Crews set the cutting head of a pipe robot by hand to one of five angles. This piece locks it there.

- It stands radially to the head's pivot axis; all distances count from that axis.
- The fixed block has an M6 thread that ends at 32.5 mm, then a seat and an 8.6 mm bore outward. The block's inner face slants across the hole, so the thread starts at 22.8 mm on one side and is whole only from 25.5 mm.
- The turning head has a rim at 21.5 mm, with 4.8 mm holes whose floors lie at 16 mm.
- Torque to hold: 22 N m about the pivot, either way, with shocks from the cutter.
- It must come out and go back with a small hand key, in wet and grit, many times.
- 150 pieces a year.

A screw that only clamped would rely on friction between dirty faces, so this one locks by form. Its plain dog, 4.75 mm wide, enters the head's hole and ends 16.5 mm from the axis, 0.5 mm above the hole's floor.

The dog touches the head at about 19 mm: 22 N m / 0.019 m = 1,160 N. From there to the dog's root is 6.5 mm, so bending is 1,160 × 6.5 / 10.5 = about 720 MPa. That calls for hardened steel, and the water for stainless: 420, turned from bar and hardened through.

The M6 thread draws the screw home, and its front turns hold the dog's root against the side load. An 8.5 mm head seats on the block, and the close bore steadies it. A relief under the head lets it seat fully. The 3 mm hexagon socket is broached 1.8 mm deep into a head 3 mm high.

The model, in build123d:

```python
"""Index screw. Its hardened dog enters one of the head's five holes; it is drawn tight on its head, which a close bore supports.
z outward from the seat under the screw's head, which lies 32.5 from the pivot axis"""

from math import radians, tan
from typing import NamedTuple
from build123d import *

RUN = 0.05  # running and slip fits, off the shaft
LEAD = 0.4
COARSE = {2.5: 0.45, 3: 0.5, 4: 0.7, 5: 0.8, 6: 1}
POINT = 140
INDEX_SEAT = 32.5
INDEX_NECK = 25.5
INDEX_TIP = 16.5
INDEX_D, INDEX_HEAD_D, INDEX_HEAD_H, INDEX_DOG = 6, 8.5, 3, 4.8
INDEX_SOCKET = (3, INDEX_HEAD_H, 1.8)  # across flats, face, depth
NECK = 1.4  # length of the thread relief under the screw's head


class Drilling(NamedTuple):
    """A hole from its mouth along a direction. kind: drill, flat (flat bottom), ream, bore, tap or sink."""
    kind: str
    at: tuple
    along: tuple
    d: float
    depth: float
    through: bool = False
    fine: float = 0
    point: float = POINT

    @property
    def pitch(self):
        return self.fine or COARSE[self.d]


def outline(*corners):
    """A closed outline of corners (u, v), or (u, v, size) with a chamfer, or a radius if the size is negative."""
    with BuildSketch() as sketch:
        Polygon(*[c[:2] for c in corners], align=None)
        for u, v, size in (c for c in corners if len(c) > 2):
            corner = sketch.vertices().sort_by_distance((u, v, 0))[0]
            chamfer(corner, size) if size > 0 else fillet(corner, -size)
    face = sketch.face()
    return face if face.normal_at().Z > 0 else -face


def section(*corners):
    """Half the section of a round piece about z, from corners (diameter, z)."""
    return Plane.XZ * outline(*[(c[0] / 2, *c[1:]) for c in corners])


def groove(outer, root, at, width):
    """Corners of a groove, with z rising."""
    return [(outer, at), (root, at), (root, at + width), (outer, at + width)]


def holes(drillings):
    """What the drillings take away."""
    solids = []
    for h in drillings:
        core = h.d - h.pitch if h.kind == "tap" else h.d
        tip = core / 2 / tan(radians(h.point / 2))
        if h.kind == "sink":
            rows = [(h.d, 0), (h.d - 4, 2), (0, 2)]
        elif h.through or h.kind in ("flat", "bore"):
            rows = [(h.d, 0), (h.d, h.depth), (0, h.depth)]
        elif h.kind == "ream":
            rows = [(h.d, 0), (h.d, h.depth), (h.d - 0.2, h.depth), (h.d - 0.2, h.depth + 0.6), (0, h.depth + 0.6)]
        elif h.kind == "tap":
            rows = [(h.d, 0), (h.d, h.depth), (core, h.depth), (core, h.depth + 2 * h.pitch), (0, h.depth + 2 * h.pitch + tip)]
        else:
            rows = [(h.d, 0), (h.d, h.depth), (0, h.depth + tip)]
        solids.append(Plane(h.at, z_dir=h.along) * Solid.revolve(section((0, 0), *rows), 360, Axis.Z))
    return solids


NZ = (0, 0, -1)


def socket(af, z, depth):
    """A hexagon socket in a face at z that looks up."""
    with BuildPart() as key:
        with BuildSketch(Plane.XY.offset(z)):
            RegularPolygon(af / 2, 6, major_radius=False)
        extrude(amount=-depth)
    return key.part


def broached_socket(af, z, depth):
    """The socket with its drilled pilot."""
    return [socket(af, z, depth), *holes([Drilling("drill", (0, 0, z), NZ, af - 0.05, depth + 0.2)])]


neck, tip, dog = INDEX_NECK - INDEX_SEAT, INDEX_TIP - INDEX_SEAT, INDEX_DOG - RUN
with BuildPart() as screw:
    revolve(section((0, tip), (dog, tip, LEAD), (dog, neck), (INDEX_D, neck + 0.6), *groove(INDEX_D, INDEX_D - 1.3, -NECK, NECK)[:-1],
                    (INDEX_HEAD_D, 0), (INDEX_HEAD_D, INDEX_HEAD_H, LEAD), (0, INDEX_HEAD_H)), Axis.Z)
    add(broached_socket(*INDEX_SOCKET), mode=Mode.SUBTRACT)

result = screw.part
```
